In a pump's vertical outlet duct, this check valve also reports flow: 3 L/min must raise a magnet in it by about 4 mm toward a sensor 57 mm above the seat. Heights are from the seat. The seat's bore is 24.4 mm at its narrowest, with a chamfered mouth, and runs 24 mm down. A rubber ring, 21.5 x 31.5 x 1.5, seals on the seat's flat top.

At 26.5 mm up the duct narrows to 24.6 mm, with a ledge that must stop the valve after 10 mm of lift. A spring of 28.4 mm inside diameter bears on that ledge and presses down with 1.7 N when shut and 2.5 N at 4 mm. The magnet is 10 across and 15 long; a cap that plugs 1.5 mm deep is welded on over it, to keep it in and dry. Clean cold water, 8 bar, 20,000 a year.

It must slide in water for years without sticking, so I mould it in acetal, which is slippery and takes up little water.

A skirt 24 mm across fills the seat's bore, leaving 0.2 mm a side, or 15 mm², when shut. Its draft widens this to 0.25 mm, or 19 mm², at 4 mm of lift. At 3 L/min water passes there at 2.6 m/s. With entry losses I expect about 5.2 kPa, which on 452 mm² gives 2.4 N against the spring's 2.5. The two balance at about 3.6 mm, so the lift is about what is asked, with nothing to spare: 0.02 mm more gap a side, which moulding can easily bring, takes away nearly 1 mm of it. So the skirt must lose its draft and stay 24 mm across down to the hem's taper. The gap then keeps its 15 mm² up to 3.9 mm of lift, where 3.3 m/s and 8.1 kPa give 3.7 N against 2.5. Acetal shrinks away from the mould on the outside, so so short a skirt still comes out. The skirt leaves the narrow bore after about 4 mm, and then the way is open. Its hem tapers so that it finds the seat again.

Four legs 23.7 across guide it below, and four slim fins above run in the duct. Between them, wider fins centre the spring and meet the ledge after 10 mm. The hollow stem has a step that puts the magnet's middle 43 mm above the seat. The rubber ring snaps over a lip under the head.

The part in OpenSCAD (millimetres):

```openscad
/* Poppet. z = 0 under the head, 1.5 above the seat. VALVE_Z (the seat) and DUCT_STEP (the ledge) count from a level 9.5 below the seat.
   The skirt fills the seat, so that 3 L/min lift the stem's magnet about 4 toward its sensor.
   Its tapered hem finds the seat again; legs and fins guide it, centre the spring and stop the lift. */

$fn = 96;

VALVE_Z = 9.5;
GASKET = 1.5;
SKIRT = 5.5;
LIFT = 10;
DUCT_STEP = 36;
POPPET_Z = VALVE_Z + GASKET;
MAGNET_Z = 34;
STEM_L = 51;

stop = DUCT_STEP - LIFT - POPPET_Z;
hem = -GASKET - SKIRT;

// Extrudes a rectangle from z0 to z1, narrowing by the draft.
module prism(length, width, z0, z1, draft = 0) {
    height = abs(z1 - z0);
    inset = 2 * height * tan(draft);
    translate([0, 0, z0])
        mirror([0, 0, z1 < z0 ? 1 : 0])
            linear_extrude(height = height, scale = [1 - inset / length, 1 - inset / width])
                square([length, width], center = true);
}

module poppet() {
    rotate_extrude()
        polygon([
            [0, 0], [9, 0], [9.3, hem], [11.2, hem], [11.95, hem + 1], [12, -GASKET], [11, -GASKET], [11, 0],
            [16, 0], [16, 2.5], [7.2, 2.5], [6.6, STEM_L],
            [5.3, STEM_L], [5.1, MAGNET_Z], [4.6, MAGNET_Z], [4.15, 2.5], [0, 2.5]
        ]);

    for (a = [0, 90])
        rotate([0, 0, a]) {
            prism(20, 2.5, 0, hem, 0.6);
            prism(23.7, 2.3, hem + 1.2, -19, 0.6);
        }

    for (a = [0, 90, 180, 270])
        rotate([0, 0, a]) {
            translate([9.7, 0, 0]) prism(8.4, 2, 2.5, stop, 1);
            translate([8.9, 0, 0]) prism(5.8, 1.6, stop, 34, 0.6);
        }
}

poppet();
```
